- Links two neighbouring cranks in a small toy gearbox so that both turn the same way at the same speed.
- The crank axes are 12 mm apart, and this part sits midway. Each crank has 14 teeth, module 0.5, 20 degrees, profile shift −0.15, between z 0.2 and 3 mm.
- Acetal collars on the cranks, 8 mm across, end at z 0.2 and limit it on that side. Below z −0.7 a large gear sweeps across its axis, so nothing may stand there.
- It can be carried in housing walls at z 3.2 to 4.5 and 8.6 to 10.1, with bores made to suit.
- Turns at 221 rpm in grease. When a leg is held, each mesh carries up to 9 N.
- 300,000 a year, laid in crosswise to its axis: the housing is split in the plane of the shafts.

With 7 mm pitch circles on both cranks, 5 mm remains between them: 10 teeth of module 0.5. So few teeth have weak roots, and a profile shift of +0.15 thickens them and matches the cranks.

The large gear below rules out a shaft on that side. The shaft therefore stands out on one side only and runs through the near wall into the far one, to z 9.9, so that the two together take the tilt of the overhung teeth. Both meshes push the same way. At the first wall the shaft sees 18 N × 2.15 mm / 1.36 mm³ = 28 MPa at its 2.4 mm diameter, and only when a leg is held.

The teeth run from z 0.4 to 3, which leaves 0.2 mm to the collars and to the wall. No clip or washer is needed. Gear and shaft are moulded in one piece from PA6, which runs well against acetal. The shaft's free end is chamfered.

CAD program (build123d, mm):

```python
"""Idler. Its shaft stands out on one side only, to leave room for the output gear."""

import math
from build123d import *

DRAFT = 0.6  # degrees, for a post that is given none of its own; the shaft has 0.5
MODULE, PRESSURE_ANGLE, BACKLASH = 0.5, 20, 0.14
IDLER_TEETH = 10
IDLER_SHIFT = 0.15
END_PLAY = 0.2
ROW_Y = (0.2, 3)
IDLER_SHAFT_D, IDLER_END = 2.4, 9.9


def tan(degrees):
    return math.tan(math.radians(degrees))


def polar(r, degrees):
    return r * math.cos(math.radians(degrees)), r * math.sin(math.radians(degrees))


def post(at, d, zs, draft=DRAFT):
    """A drafted round post or hole, of diameter d at the first z."""
    high = abs(zs[1] - zs[0])
    plane = Plane((*at, zs[0]), x_dir=(1, 0, 0), z_dir=(0, 0, zs[1] - zs[0]))
    return Solid.make_cone(d / 2, d / 2 - high * tan(draft), high, plane) if draft else Solid.make_cylinder(d / 2, high, plane)


def gear_face(teeth, z=0, shift=0):
    """Involute teeth; the first points along +X."""
    pitch, alpha = MODULE * teeth / 2, math.radians(PRESSURE_ANGLE)
    base, tip, root = pitch * math.cos(alpha), pitch + MODULE * (1 + shift), pitch - MODULE * (1.25 - shift)
    thick = MODULE * (math.pi / 2 + 2 * shift * math.tan(alpha)) - BACKLASH / 2

    def half_angle(r):
        a = math.acos(min(base / r, 1))
        return math.degrees(thick / (2 * pitch) + math.tan(alpha) - alpha - math.tan(a) + a)
    start = max(base, root + 0.1)
    flank = [(root, half_angle(root)), *((r, half_angle(r)) for r in (start + (tip - start) * t for t in (0, 0.15, 0.4, 0.7, 1)))]
    edges = []
    for turn in (360 * k / teeth for k in range(teeth)):
        up, down = ([(*polar(r, turn + way * a), z) for r, a in flank] for way in (-1, 1))
        edges += [Edge.make_line(up[0], up[1]), Edge.make_spline(up[1:]), Edge.make_three_point_arc(up[-1], (*polar(tip, turn), z), down[-1]),
                  Edge.make_spline(down[:0:-1]), Edge.make_line(down[1], down[0]),
                  Edge.make_three_point_arc(down[0], (*polar(root, turn + 180 / teeth), z), (*polar(root, turn + 360 / teeth - flank[0][1]), z))]
    return Face(Wire(edges))


face = ROW_Y[0] + END_PLAY
with BuildPart() as idler:
    extrude(gear_face(IDLER_TEETH, face, IDLER_SHIFT), ROW_Y[1] - face, dir=(0, 0, 1))
    add(post((0, 0), IDLER_SHAFT_D, (ROW_Y[1], IDLER_END), 0.5))
    chamfer(idler.edges().group_by(Axis.Z)[-1], 0.3)

result = idler.part
```
